An arm turns against a fixed plate bracket when a user re-aims a small machine, a few times a day. This part is the pivot between them. The datum is the bracket's front face.

- The bracket is 3 mm thick, with a reamed 10 mm hole. The part must stay fast in it.
- The steel arm is 6 mm thick, with an 8 mm eye. When clamped, its near face lies 4 mm behind the datum.
- Only a friction washer, beside the pivot, may touch both arm and bracket.
- An M5 screw with an 11.8 mm collar comes from behind and keeps the arm on. The arm must never be pinched by it.
- In front, stay within 8.5 mm of the axis and 4 mm of the datum, clear of a hand knob.
- Radial load: up to 630 N while clamped.
- 4,000 a year; greased at assembly, dry indoors.

The arm's eye is steel, so the pivot is brass, which runs well against it with a little grease. C360 cuts freely, and nearly the whole part comes from one set-up on the lathe, thread included.

The seat is 10.04 mm for a press fit in the 10 mm hole. An 11.5 mm head, 1 mm thick, stops it on the front face. The seat runs on 0.8 mm behind the bracket as a shoulder. The clamped arm sits 1 mm behind the bracket, so the shoulder keeps a loose arm off it without taking the washer's load.

The journal is 7.95 mm, which leaves 0.05 mm in the eye. It is 6.5 mm long, so the screw's collar stops on its end and leaves the 6 mm arm 0.5 mm of play. Bearing pressure is 630 N / (7.95 x 6) mm² = 13 MPa, low for brass that moves only by hand. An M5 thread runs right through.

CAD program (CadQuery, mm):

```python
"""Arm bush. The head bears on z = 0; the arm's greased eye turns on the thin end."""

import cadquery as cq

SECTOR_T = 3
ARM_T = 6
BUSH_D = 7.95
BUSH_SEAT_D = 10
BUSH_PRESS = 0.04
BUSH_HEAD_D, BUSH_HEAD_T, ARM_COLLAR, ARM_PLAY = 11.5, 1, 0.8, 0.5  # the end play outlasts the sheets' tolerance
BREAK = 0.3
M5 = 5
BUSH_SHOULDER = SECTOR_T + ARM_COLLAR
BUSH_L = BUSH_SHOULDER + ARM_T + ARM_PLAY

bush = (
    cq.Workplane("XY")
    .circle((BUSH_SEAT_D + BUSH_PRESS) / 2)
    .extrude(BUSH_SHOULDER)
    .faces(">Z")
    .edges()
    .chamfer(BREAK)
    .faces(">Z")
    .workplane()
    .circle(BUSH_D / 2)
    .extrude(BUSH_L - BUSH_SHOULDER)
    .faces(">Z")
    .edges()
    .chamfer(BREAK)
    .faces("<Z")
    .workplane()
    .circle(BUSH_HEAD_D / 2)
    .extrude(BUSH_HEAD_T)
    .faces("<Z")
    .workplane()
    .hole(M5)  # tapped for the pivot screw
)

result = bush
```
